Two of these hold down the long sides of a lunch box's lid: 400,000 a year. Datum: the hinge axis.

The lid offers a 3 mm round bar between cheeks 83.6 apart. Four webs, 3.6 thick at 19 pitch, tie it to a wall 3.9 behind the axis. The latch must snap on without tools, stay where it is put, stop against that wall when straight out, and swing 90° down.

Shut, it stops against a face on the base, 1.6 inside the hinge line. Two catches, 29 wide and centred 19.5 either side of the middle, end 2.0 outside that line. Each has a bead below, its lowest point 19.3 under the axis and 0.6 outside the line. The tops of the catches lie 17.3 under the axis. As the latch passes them, gasket, lid and base together give 0.7. The latch must hook behind the beads, hold 14 N, and take 10 to 30 N at the fingers to close or open. Shut, it may stand up to 10 outside the axis. Service is -18 to 90 °C.

The snap fits call for PP, injection moulded, in an impact copolymer grade, as a homopolymer turns brittle below about 0 °C; two side cores form the hooks and shut-offs form the slots.

A hook at each end has a 2.9 mm bore that pinches the 3 mm bar, so the latch stays put. The mouths are 2.4 mm wide and face the tip, so the pull of the catches seats the bar in the closed side. Between the webs a looser curl bears on the bar too. The heel reaches 3.9 mm back, to the wall.

The plate is 2 mm thick and gently arched. Two slots let the catches end flush with its outer face. Under each slot's far edge a ramped lip rides below the bead and clicks 0.7 mm behind it. The free edge lies 27.3 mm from the axis and the lips 18.5 mm, which gives the finger 1.5 times the leverage. Three ribs carry its force past the slots and stop on the base.

The part in CadQuery (millimetres):

```python
"""Long latch, drawn straight out: the hinge axis is y; x runs to the tip, which is down when shut, and z then points outward."""

from math import radians, sqrt, tan
import cadquery as cq

DRAFT, RIB_DRAFT = 1, 0.75
PLAY, CLEAR = 0.2, 0.3  # in a fit; where mouldings pass each other
CURL_R = 3.6
HEEL_R = 0.8
HEEL_TAPER = 0.6
BAR_D, CURL_DROP, WEB_T, WEB_PITCH = 3, 2.2, 3.6, 19
HOOK_R, HOOK_BORE = 3.1, 2.9  # the hooks pinch the bar, so that a latch stays where it is put
MOUTH, MOUTH_FLARE, MOUTH_ANGLE = 2.4, 30, 30  # the mouth faces the latch's tip, so that every pull seats the bar
LATCH_CORNER, BRIDGE = 0.8, 2
GRIP = 18.5  # reach of the lip that hooks under the catch
LONG = dict(width=83, tip=79, reach=27.3, slot_l=37, slot_w=4.4, lip=0, lip_w=32, webs=4)
LATCH_T, LATCH_ARCH, LATCH_EDGE_R = 2, 110, 0.5
SPINE_T, SPINE_L, SPINE_DROP = 1.8, 25, 1.6  # ribs below the plate
LIP_DROP, LIP_T, RAMP_L, RAMP_ON, RAMP_OFF, CREST_R = 0.8, 3, 5.2, 22, 35, 0.8
CATCH_BEAD = 1
HEEL, WINDOW_TOP = CURL_R + CLEAR, BAR_D / 2


def arch(reach, depth=0):
    """Height of a latch's outer face over its hinge, or of a face at some depth below it."""
    return CURL_R - LATCH_ARCH + sqrt((LATCH_ARCH - depth)**2 - reach**2)


def slots(latch):
    """A latch's two slots, which its lips partly fill."""
    pitch = latch["slot_l"] + BRIDGE
    slot = (
        cq.Workplane("XY", origin=(GRIP + latch["lip"] - latch["slot_w"] / 2, 0, 0))
        .rarray(1, pitch, 1, 2)
        .slot2D(latch["slot_l"], latch["slot_w"], 90)
        .extrude(CURL_R, both=True)
    )
    room = (
        cq.Workplane("XY", origin=(GRIP, 0, 0))
        .rarray(1, pitch, 1, 2)
        .rect(2 * CATCH_BEAD, latch["lip_w"])  # room for the catch's bead over the lip
        .extrude(CURL_R, both=True)
    )
    return slot.union(room)


def hook_start(latch):
    """The hooks lie outside the last webs."""
    return ((latch["webs"] - 1) * WEB_PITCH + WEB_T) / 2 + 2 * CLEAR


def hook_room(length):
    """The bore of a hook, with its flared mouth."""
    throat, flare = MOUTH / 2, (CURL_R - BAR_D / 2) * tan(radians(MOUTH_FLARE))
    side = [(0, throat), (BAR_D / 2, throat), (CURL_R, throat + flare)]
    bore = cq.Workplane("XZ").circle(HOOK_BORE / 2).extrude(length)
    mouth = (
        cq.Workplane("XZ")
        .transformed(rotate=(0, 0, -MOUTH_ANGLE))
        .polyline(side + [(x, -y) for x, y in reversed(side)])
        .close()
        .extrude(length)
    )
    return bore.union(mouth)


latch = LONG

width, reach, pitch = latch["width"], latch["reach"], latch["slot_l"] + BRIDGE

# Arched plate with a heel, and a curl that bears on the bar between the webs
bore_r = (BAR_D + PLAY) / 2
part = (
    cq.Workplane("XZ")
    .moveTo(0, CURL_R)
    .lineTo(-HEEL, CURL_R)
    .lineTo(-HEEL, WINDOW_TOP)
    .lineTo(-CURL_R, 0)
    .threePointArc(
        (-sqrt(CURL_R**2 - (CURL_DROP / 2)**2), -CURL_DROP / 2),
        (-sqrt(CURL_R**2 - CURL_DROP**2), -CURL_DROP),
    )
    .lineTo(-bore_r, -CURL_DROP)
    .lineTo(-bore_r, 0)
    .threePointArc((-bore_r * sqrt(0.5), bore_r * sqrt(0.5)), (0, bore_r))
    .threePointArc((reach / 2, arch(reach / 2, LATCH_T)), (reach, arch(reach, LATCH_T)))
    .lineTo(reach, arch(reach))
    .threePointArc((reach / 2, arch(reach / 2)), (0, CURL_R))
    .close()
    .extrude(width / 2, both=True)
)
part = part.edges("|Y").edges(">X").fillet(LATCH_EDGE_R)
part = part.edges("|Y").edges(cq.selectors.NearestToPointSelector((-HEEL, 0, CURL_R))).fillet(HEEL_R)

bearings = (
    cq.Workplane("XY", origin=(0, 0, WINDOW_TOP))
    .rarray(1, WEB_PITCH, 1, latch["webs"] - 1)
    .rect(6 * HEEL, WEB_PITCH - WEB_T - 4 * CLEAR)
    .extrude(-CURL_R - CURL_DROP, taper=DRAFT)
)
windows = (
    cq.Workplane("XY", origin=(-HEEL, 0, WINDOW_TOP))
    .rect(2 * HEEL, 2 * width)
    .extrude(-CURL_R - CURL_DROP)
    .cut(bearings)
)
part = part.cut(windows)

# Hooks
hook_l = width / 2 - hook_start(latch)
hook = (
    cq.Workplane("XZ", origin=(0, -hook_start(latch), 0))
    .circle(HOOK_R)
    .extrude(hook_l)
    .center(0, LATCH_T / 2)
    .rect(2 * HOOK_R, LATCH_T)
    .extrude(hook_l)
    .cut(hook_room(width))
)
part = part.union(hook).union(hook.mirror("XZ"))

# Three spines carry a finger's force past the slots, and stop on the base
spine = (
    cq.Workplane("XZ")
    .polyline(
        [(SPINE_L / 2, -SPINE_DROP), (SPINE_L, -SPINE_DROP)]
        + [(x, arch(x) - LATCH_T / 2) for x in (SPINE_L, CURL_R)]
    )
    .close()
    .extrude(SPINE_T / 2, both=True)
)
for y in (-pitch, 0, pitch):
    part = part.union(spine.translate((0, y, 0)))

# Tapered outline and slots
side = [(reach, latch["tip"] / 2), (BAR_D, width / 2), (0, width / 2), (-2 * CURL_R, width / 2 - 2 * HEEL_TAPER)]
outline = side + [(x, -y) for x, y in reversed(side)]
plan = cq.Sketch().polygon(outline + outline[:1]).vertices(">X").fillet(LATCH_CORNER)
part = part.intersect(
    cq.Workplane("XY", origin=(0, 0, CURL_R + 1)).placeSketch(plan).extrude(-3 * CURL_R, taper=RIB_DRAFT)
)
part = part.cut(slots(latch))

# Lips; their ramps lie below the plate
top, toe = CATCH_BEAD / tan(radians(RAMP_OFF)), RAMP_L * tan(radians(RAMP_ON))
lip = (
    cq.Workplane("XZ", origin=(GRIP, -pitch / 2, -LIP_DROP))
    .polyline([(0, 0), (toe, -RAMP_L), (LIP_T - CLEAR, -RAMP_L), (LIP_T, top), (CATCH_BEAD, top)])
    .close()
    .extrude(latch["lip_w"] / 2, both=True)
    .edges("|Y")
    .edges("<X")
    .fillet(CREST_R)
)
part = part.union(lip).union(lip.mirror("XZ"))

result = part
```
